A winch rope lifts the blower head by an M12 bolt that crosses between two steel lugs. Design what goes on the bolt between them, for the rope to pull on.

The lugs' inner faces are nominally 44 mm apart. They are welded, so the gap can come out up to 2 mm narrower. The rope ends in a steel thimble with a 20.2 mm eye, 10 mm wide, which must turn freely as the head swings through 30°. The bolt is to be tightened fully without drawing the lugs together.

The rope normally pulls with 1.4 kN. The winch stalls at 4.5 kN; reckon with that at mid-span. The place is open to snow and salt. One per machine, 30 a year.

A bare M12 bolt would bend badly here. At stall it sees 4.5 kN × 44 mm / 4 = 50 N m, over 290 MPa even with a full 12 mm shank, and the thread makes it worse. A thick sleeve clamped between the lugs takes that bending instead. At 20 mm outside and 12.5 mm inside it has a section modulus of 665 mm³, so the bending stress is about 75 MPa. The tightened bolt adds more: in class 8.8 it clamps with about 40 kN, which is 210 MPa on the sleeve's 191 mm². Together that is about 285 MPa. Mild steel S235 yields at 225 MPa in this size, so the sleeve must be made of S355, which yields at 345 MPa.

The 20 mm outside also suits the thimble, which keeps 0.2 mm of play and turns on it.

I make it 41.5 mm long. That goes into the narrowest gap, and shim washers fill what is left, so the lugs stay straight when the nut is tightened. It is turned and drilled from bar, with 0.5 mm chamfers, and zinc plated, because a painted surface would be rubbed off by the thimble.

CAD program (CadQuery, mm):

```python
"""Hitch sleeve."""

import cadquery as cq

HITCH_GAP = 44
HITCH_SLEEVE_D = 20
FORK_GAP = 2.5  # the sleeve is this much shorter than the nominal gap between the lugs; shims fill what is left

d = HITCH_SLEEVE_D
bore = 12.5
length = HITCH_GAP - FORK_GAP

result = (
    cq.Workplane("XY", origin=(0, 0, -length / 2))
    .circle(d / 2)
    .circle(bore / 2)
    .extrude(length)
    .faces("<Z or >Z")
    .edges()
    .chamfer(0.5)
)
```
